Heater tails at 230 V leave a furnace through its earthed sheet casing. Each needs an insulator that also holds the terminal outside.

- Depths are from the casing's outer face. The casing is 1 mm thick with a 16 mm hole. Behind it, a 15 mm hole runs through 25 mm of fibre board.
- The last 3 mm of that hole are kept for fibre packing.
- The tail is two 1.6 mm wires side by side.
- The terminal is a 14 mm hexagon bar, 26 mm long, whose inner end sits 6 mm outside the casing. An M5 screw enters its side 7 mm from that end. A lead is screwed to its outer end, which must stay free.
- Tightening puts 3 N m on the terminal. It must neither turn nor pull out.
- Keep 5 mm or more between live and earthed metal.
- Expect about 650 °C at the inner end.
- 4,000 a year.

Insulation at 650 °C rules out plastics, so this is steatite, pressed and fired in one piece.

A 14.6 mm tube reaches 23 mm in and stops at the packing. Its 5 mm bore passes the doubled tail and leaves 4.8 mm of wall.

Outside, a cup with a hexagonal socket, 14.5 mm across flats and 14 mm deep, keeps the terminal from turning. The 0.25 mm on each side covers firing scatter. Twelve millimetres of the terminal stand out for the lead.

The terminal's side screw passes through a 5.5 mm hole in the cup's wall, so the same screw that clamps the tail also locks the terminal in. This hole lies across the pressing direction and is cut before firing. The screw's head stays about 8 mm from the casing.

Two ears, 4 mm thick, have 5 mm holes 36 mm apart for 4.2 mm screws. They take the torque: 3,000 / 36 = 83 N at each.

CAD program (build123d, mm):

```python
"""Feedthrough."""

from build123d import *

SKIN = 1
BOARD = 25
TAIL_HOLE = 5
TUBE_D, WAD_T, EAR_T, EAR_PITCH, CUP_AF, CUP_FLOOR, CUP_L = 15, 3, 4, 36, 21, 6, 20  # the feedthrough, whose cup holds the terminal
TUBE_L = SKIN + BOARD - WAD_T
TERMINAL_AF = 14
TAIL_SCREW_Z = 7
FRONT = (0, -1, 0)


def seats(points, way):
    """Places for fasteners and fittings: z points along way, out of the work."""
    return [Plane(p, x_dir=(0, 1, 0) if way[0] else (1, 0, 0), z_dir=way).location for p in points]


def holes(places, d, reach=7):
    with Locations(*places):
        Cylinder(d / 2, 2 * reach, mode=Mode.SUBTRACT)


with BuildPart() as tube:
    with BuildSketch():
        SlotOverall(EAR_PITCH + 16, CUP_AF + 2)
        with GridLocations(EAR_PITCH, 0, 2, 1):
            Circle(2.5, mode=Mode.SUBTRACT)
    extrude(amount=EAR_T)
    with BuildSketch():
        Circle(TUBE_D / 2 - 0.2)
    extrude(amount=-TUBE_L)
    with BuildSketch() as cup:
        RegularPolygon(CUP_AF / 2, 6, major_radius=False)
        fillet(cup.vertices(), 3)
    extrude(amount=CUP_L)
    with BuildSketch(Plane.XY.offset(CUP_FLOOR)) as socket:
        RegularPolygon(TERMINAL_AF / 2 + 0.25, 6, major_radius=False)
        fillet(socket.vertices(), 0.5)
    extrude(amount=CUP_L, mode=Mode.SUBTRACT)
    holes([Location()], TAIL_HOLE, TUBE_L)
    holes(seats([(0, -CUP_AF / 2, CUP_FLOOR + TAIL_SCREW_Z)], FRONT), 5.5)

result = tube.part
```
